The gap between two dough rollers is set by swinging one roller's shaft about a fixed axis. This part holds the shaft's end in the machine's side plate.

- Datum: the swing axis and the plate's outer face.
- The plate is 1.21 mm thick with a 17 mm hole on the swing axis.
- The shaft lies 2.8 mm off that axis. Its end is 7.96 mm in diameter with two flats 6 mm apart, square to the offset and 5.9 mm long. The flats begin at a shoulder 1.9 mm inside the datum.
- A 12 mm washer and an M4 screw in the shaft's end hold the part against that shoulder.
- A cover leaves 11.8 mm outside the plate, of which washer and screw head take 4.1 mm.
- The part must stop the shaft from moving inward through the plate.
- Load: about 160 N across the axis; it turns by hand, less than half a turn, without later oiling.
- 50,000 a year.

Slow turning under load with no later oiling suits sintered bronze, whose pores hold oil. Pressing also forms the off-centre flatted hole directly, so nothing is machined.

A nose of 16.9 mm turns in the plate with 0.1 mm of play. It carries 160 N over 16.9 × 1.21 mm, about 8 MPa. The nose is 2 mm long, so it passes right through the plate and reaches the shaft's shoulder. Outside it, a flange 20.5 mm across and 4 mm thick is too large for the hole and stops inward movement.

The whole part is 6 mm long, 0.1 mm more than the shaft's flats, so the washer clamps the eccentric and not the shaft's end. The hole has 0.03 mm of play on each side. The thinnest wall, beside a corner of the flats, is 2 mm. The load's torque, 160 N × 2.8 mm = 0.45 N·m, presses the flats with about 17 MPa.

The part in OpenSCAD (millimetres):

```openscad
/*
Eccentric.

Z runs inward along the swing axis, from the flange's outer end, which lies 4.1 mm outside the plate's outer face.
*/

$fn = 96;

THROW = 2.8;
SHAFT_D = 7.96;
SHAFT_FLATS = 6;
KEY_PLAY = 0.03;
ECC_HOLE = 17;
ECC_PLAY = 0.1;
ECC_FLANGE = 20.5;
ECC_L = 6;
ECC_NOSE = 2;

eps = 0.01;

// A round section with two flats, square to X.
module flatted(diameter, flats, length, play = 0) {
    linear_extrude(length)
        intersection() {
            circle(d = diameter + 2 * play);
            square([flats + 2 * play, 2 * diameter], center = true);
        }
}

// Takes the shaft's flatted end, off the swing axis.
module keyway(length, play = KEY_PLAY) {
    translate([THROW, 0, -eps])
        flatted(SHAFT_D, SHAFT_FLATS, length + 2 * eps, play);
}

flange_t = ECC_L - ECC_NOSE;

difference() {
    union() {
        cylinder(d = ECC_HOLE - ECC_PLAY, h = ECC_L);
        cylinder(d = ECC_FLANGE, h = flange_t);
    }
    keyway(ECC_L);
}
```
